Two round openings in the front of a robot's painted aluminium chest have to be closed for good, in sight of everyone who works with it. Each is a 24 mm bore through a wall about 6.5 mm thick, in the middle of a flat spot face 36 mm across; at the top and bottom of its edge the face lies only about 1 mm below the curved skin. There is free room behind the wall. The closure carries no load, but must keep out dust and oil mist. We need 600 a year.

Nothing pulls on this part, so adhesive can hold it and no screw need show. I turn it from 6061 bar: it is round, and 600 a year don't justify a mould.

A plug of 23.94 mm leaves 0.06 mm on the diameter for the adhesive. It is 8 mm long, so it uses the wall's whole depth, and a 0.5 mm chamfer leads it in. The head is 34 mm across and covers the bore's edge by 5 mm all round, with 1 mm left to the rim of the spot face. At 4 mm thick it stands proud of the skin everywhere, so the recess doesn't show as a hole. Its outer edge has a 1 mm chamfer, and it is painted like the chest.

The part in build123d (millimetres):

```python
"""Chest cap."""

import math
from collections import namedtuple
from build123d import *

BOND = 0.06
LEAD = 0.5  # lead-in chamfer
CHEST_CAP_D = 34
CHEST_CAP_T = 4
CHEST_CAP_BORE = 24
Round = namedtuple("Round", "r z radius")  # a square corner of a profile that is rounded


def broken(corners):
    """The corners (r, z) of a closed profile; one with a third number is cut back by so much."""
    points = []
    for before, corner, after in zip(corners[-1:] + corners[:-1], corners, corners[1:] + corners[:1]):
        r, z, *size = corner
        for other in (before, after) if size else ():
            share = size[0] / math.dist((r, z), other[:2])
            points.append((r + (other[0] - r) * share, z + (other[1] - z) * share))
        if not size:
            points.append((r, z))
    return points


def half_section(corners):
    with BuildSketch(Plane.XZ) as section:
        Polygon(*broken([corner[:2] if isinstance(corner, Round) else corner for corner in corners]), align=None)
        for r, z, radius in (corner for corner in corners if isinstance(corner, Round)):
            fillet(section.vertices().sort_by_distance((r, z))[0], radius)
    return section.sketch


def chest_cap_profile():
    return [(0, -8), ((CHEST_CAP_BORE - BOND) / 2, -8, LEAD), ((CHEST_CAP_BORE - BOND) / 2, 0), (CHEST_CAP_D / 2, 0), (CHEST_CAP_D / 2, CHEST_CAP_T, 1), (0, CHEST_CAP_T)]


with BuildPart() as cap:
    revolve(half_section(chest_cap_profile()), Axis.Z)

result = cap.part
```
